We need the outdoor half of a 400 V bushing for a sealed, oil-filled transformer. It keeps a live M16 stud off the earthed steel cover.

Heights are from the cover's top face. The cover is 5 mm thick with a 45 mm hole. Your foot rests on a flat rubber gasket, 42 mm inside and 66 outside, squeezed to 4 mm. Below, you enter the socket of a brittle lower half: 45 mm across, rim at -6.6, floor at -21.6.

At +74 we need a flat seat for the stud's rubber seal and, round it, a 30 x 38 mm fibre washer. A cap's skirt, 41 mm inside, hangs down to +71. The stud's nut is tightened to 20 N m and clamps everything to the cover.

Allow at least 75 mm of outside surface from gasket to top seat. Expect rain, air from -40 to +40 °C, oil at 100 °C and a 0.23 bar test. Yearly need: 4,800.

The part has to insulate in the rain, seal against hot oil and stand a steady squeeze. Glazed porcelain does all three. It is turned green, glazed and fired, and the foot and top seats are then ground, because firing leaves them too uneven for rubber.

The nut pulls about 20/(0.2 × 0.016) = 6.3 kN. That runs straight down from the washer to a 68 mm foot, so the porcelain is mainly in compression.

A 42 mm spigot passes the cover's hole with 1.5 mm all round. With an 18 mm bore it puts 12 mm of porcelain between stud and steel. It ends at -18, 3.6 mm short of the socket's floor, so the nut squeezes rubber and never jams the two brittle halves together.

A plain tapered stem would give only about 72 mm of surface. One 68 mm shed brings it to about 85, and its underside slopes down towards the rim so that water drips off.

CAD program (build123d, mm):

```python
"""LV insulator. Origin under its foot, 4 mm above the cover's top face."""

from build123d import *

LV_FOOT_D = 68
LV_H = 70
LV_SPIGOT_D = 42
LV_SPIGOT_L = 22
LV_BORE = 18


def outline(corners, plane=Plane.XZ):
    """A polygon whose corners are (u, v), or (u, v, radius) where rounded."""
    with BuildSketch(plane) as sketch:
        with BuildLine():
            Polyline([corner[:2] for corner in corners], close=True)
        make_face()
        for u, v, radius in (corner for corner in corners if len(corner) == 3):
            fillet(sketch.vertices().sort_by_distance((u, v, 0))[0], radius)
    return sketch.sketch


foot, spigot, bore = LV_FOOT_D / 2, LV_SPIGOT_D / 2, LV_BORE / 2
with BuildPart() as part:
    revolve(outline([(bore, -LV_SPIGOT_L), (spigot, -LV_SPIGOT_L, 2), (spigot, 0), (foot, 0, 2), (foot, 12, 8), (26.5, 29, 20), (25.5, 41, 1.5),
                     (foot, 40, 2), (foot, 45, 3), (21, 61, 8), (18.5, LV_H, 1.5), (bore, LV_H)]), Axis.Z)

result = part.part
```
